One overhung roller holds up the returning run of each track, and this bracket carries its fixed shaft from the side frame. Outboard distances count from the track's middle, heights from the shaft's axis. The frame's top lies 78 mm below the axis, flat out to 82 mm, then curving down with an 18 mm radius to its edge at 100. The roller ends at 70 mm. The shaft's 29.92 mm stub runs out to 110 mm and has a flat, 12 mm wide and centred at 81 mm, facing up at 13 mm; the shaft must be locked there against turning and sliding. Track shoes pass at least 100 mm above the axis. The roller presses down with up to 2 kN at the track's middle. Mud and stones fall on it; 600 are made a year.

A thick plate on edge is enough for this load and leaves the roller's inboard end free. It stands from 71 to 91 mm, 1 mm clear of the roller, with its mid-plane over the shaft's flat. The outer 9 mm of the foot lies over the frame's bend, where the weld fills the gap.

The lever to the track's middle is 81 mm, so bending is 162 N m. On the neck, 52 × 20 mm, that is 47 MPa. The foot widens to 92 mm for more weld length.

The outline is cut by laser from S355, then bored to 30 mm. An M10 thread runs down from the top edge to the bore, for a set bolt on the shaft's flat. The top is cut level at 25 mm, which leaves 10 mm of thread and a flat seat for a lock nut.

CAD program (CadQuery, mm):

```python
"""Carrier bracket.

Y is the height over the shaft's axis; Z runs through the plate from one of its faces, not from the track's middle.
"""

import math

import cadquery as cq

CARRIER_Z = 440
FRAME_TOP = 362
BRACKET_W = 92
BRACKET_T = 20
BRACKET_R = 26
BRACKET_TOP = 25
BRACKET_FOOT = 22
STUB_D = 30
SET_BOLT_D = 10

foot, side = FRAME_TOP - CARRIER_Z, BRACKET_W / 2
diagonal = BRACKET_R * math.sqrt(0.5)

bracket = (
    cq.Workplane("XY")
    .moveTo(0, BRACKET_R)
    .threePointArc((-diagonal, diagonal), (-BRACKET_R, 0))
    .tangentArcPoint((-side, foot + BRACKET_FOOT), relative=False)
    .lineTo(-side, foot)
    .lineTo(0, foot)
    .mirrorY()
    .extrude(BRACKET_T)
    .faces("<Z")
    .workplane(origin=(0, 0, 0))
    .hole(STUB_D)
)

above = (
    cq.Workplane("XY")
    .box(BRACKET_W, BRACKET_R, BRACKET_T, centered=(True, False, False))
    .translate((0, BRACKET_TOP, 0))
)
set_bolt = (
    cq.Workplane("XZ", origin=(0, 0, BRACKET_T / 2))
    .circle(SET_BOLT_D / 2)
    .extrude(-2 * BRACKET_R)
)

result = bracket.cut(above).cut(set_bolt)
```
